- Lever by which a screw sets the gap between a reel mower's bedknife and its reel.
- Datum: the reel's axis; distances rearward and up.
- Foot: fixed to the knife's bar, whose top face runs from (72, -54.6) to (108, -52.1). The bar swings on a pivot at (93, -73).
- Top: an adjusting screw runs rearward at height 123. It has a 10 mm shank as far as 97 mm and an M8 thread to 124 mm, and turns in a barrel nut, 11.94 mm across and 15 mm long, centred at 106 mm. The nut must be free to turn.
- A 16 mm spring round the screw presses rearward with 175 N from a seat at 58 mm. It needs 38 mm. In mowing, the knife loads the arm's top with no more than this force.
- The reel's rear shield reaches back to 93 mm between heights -20 and 31, and slants forward from there down to (80, -49).
- 600 a year; wet clippings.

The spring's length puts the arm's front face at 96 mm, which also clears the shield by 3 mm. From there the arm drops almost straight and bends forward along the shield's slant, at least 2.7 mm off it, to a 21 mm foot on the bar.

In mowing, the arm bends at the foot with at most 175 N x 0.177 m = 31 N m. A section of 15 x 21 mm gives 1,100 mm³, so 28 MPa. The neck between the two bends, at height -29, is worse off: it is only 14.75 mm deep, and 175 N x 0.152 m = 26.6 N m on 544 mm³ makes 49 MPa. Against a yield point of 235 MPa, that leaves room for a stone's jolt. Stiffness matters more than strength here, since any give would move the knife's edge. Plain S235 is as stiff as any steel and welds well.

The 15 mm thickness matches the nut's length. A reamed 12 mm cross hole lets the nut turn as the arm swings, so the screw stays straight. The screw's way is 10.5 mm, open at both faces, because the shank enters from the front and the thread leaves at the back. The outline is laser-cut; both holes are drilled afterwards. Against the wet clippings the arm is painted once it is welded to the bar, with the cross hole masked and then greased, since paint in it would use up the nut's 0.06 mm of play.

The model, in FreeCAD:

```python
"""Bedbar arm."""

import FreeCAD as App
import Part
from FreeCAD import Vector

SLIDER_T = 15
KNIFE_EDGE, KNIFE_TOP, ATTITUDE = 10, -88, 4  # knife and bedbar rise to the rear by this angle, and are measured from the cutting edge
BEDBAR_H = 29
ADJUSTER_V = 123
ADJUSTER_BORE = 10.5
BEDBAR_ARM_U = 96
NUT_U = 106
NUT_D = 12


def plate(corners, thickness):
    """A plate with corners (x, y), each rounded by a third number if it has one."""
    points = [Vector(c[0], c[1], 0) for c in corners]
    solid = Part.Face(Part.makePolygon(points + points[:1])).extrude(Vector(0, 0, thickness))
    for x, y, radius in (c for c in corners if len(c) == 3):
        middle = Vector(x, y, thickness / 2)
        edges = [e for e in solid.Edges if e.CenterOfMass.distanceToPoint(middle) < 0.001]
        solid = solid.makeFillet(radius, edges)
    return solid


KNIFE_SEAT = App.Placement(Vector(KNIFE_EDGE, 0, KNIFE_TOP), App.Rotation(Vector(0, 1, 0), -ATTITUDE))


def on_knife(x, z):
    """A point that is measured from the cutting edge, along the knife and square to it, as measured from the reel's axis."""
    spot = KNIFE_SEAT.multVec(Vector(x, 0, z))
    return spot.x, spot.z


top = ADJUSTER_V + 13
arm = plate([on_knife(73, BEDBAR_H), on_knife(94, BEDBAR_H), (118, 0, 40), (116, top, 4), (BEDBAR_ARM_U, top, 4), (BEDBAR_ARM_U, -25, 40)], SLIDER_T)
arm = arm.cut(Part.makeCylinder(NUT_D / 2, SLIDER_T + 2, Vector(NUT_U, ADJUSTER_V, -1)))
arm = arm.cut(Part.makeCylinder(ADJUSTER_BORE / 2, 130, Vector(0, ADJUSTER_V, SLIDER_T / 2), Vector(1, 0, 0)))

result = arm
Part.show(result)
```
